A folding drone arm turns by hand on an M6 screw, between two plastic lugs. This bush lines the upper lug, which is 7.8 mm thick with a 9.0 mm hole, and fills the 1.2 mm between the lug's inner face and the arm's eye. The eye's end is a ring of glass-filled nylon, 9 to 13.7 mm across, and springs press it on the bush with 1,300 N, so that friction holds the arm where it is left. A push on the folded arm can put 3.9 kN across the screw, shared by both lugs. Rain and pesticide reach the joint. Yearly need: 12,000.

Brass suits a joint that is wet, unsealed and turned slowly: it does not rust, and C360 turns quickly from bar in one chucking.

The body is 9.08 mm across for the 9.0 mm hole, so it presses in and stays still while the arm turns. A small taper at its end starts it straight. Its 7.8 mm length uses the whole lug: half of 3.9 kN over 7.8 x 9.08 mm gives about 28 MPa in the plastic. The bore is 6.1 mm, a free fit on the M6 screw.

A flange 14 mm across and 1.2 mm thick fills the gap and covers the eye's whole ring. The springs' 1,300 N on that ring, about 84 mm2, give 15.5 MPa. The flange also keeps the eye from rubbing on the lug itself.

The part in CadQuery (millimetres):

```python
"""Lug bush."""

import cadquery as cq

FORK_HALF = 18.2
LUG_TOP = 26
EYE_D, EYE_HALF = 14, 17
BUSH_D, BUSH_BORE, BUSH_PRESS = 9, 6.1, 0.08  # knurled outside, runs on the M6 pivot screw
LUG_BUSH = dict(d=BUSH_D + BUSH_PRESS, length=LUG_TOP - FORK_HALF, flange=FORK_HALF - EYE_HALF)


def flanged_bush(d, length, flange):
    """z = 0 under its flange, which lies inside the fork and rubs on the eye."""
    r, bore, rim = d / 2, BUSH_BORE / 2, EYE_D / 2
    return (
        cq.Workplane("XZ")
        .polyline([(bore, -length), (r - 0.3, -length), (r, 0.6 - length), (r, 0), (rim, 0), (rim, flange), (bore, flange)])
        .close()
        .revolve(360, (0, 0, 0), (0, 1, 0))
    )


result = flanged_bush(**LUG_BUSH)
```
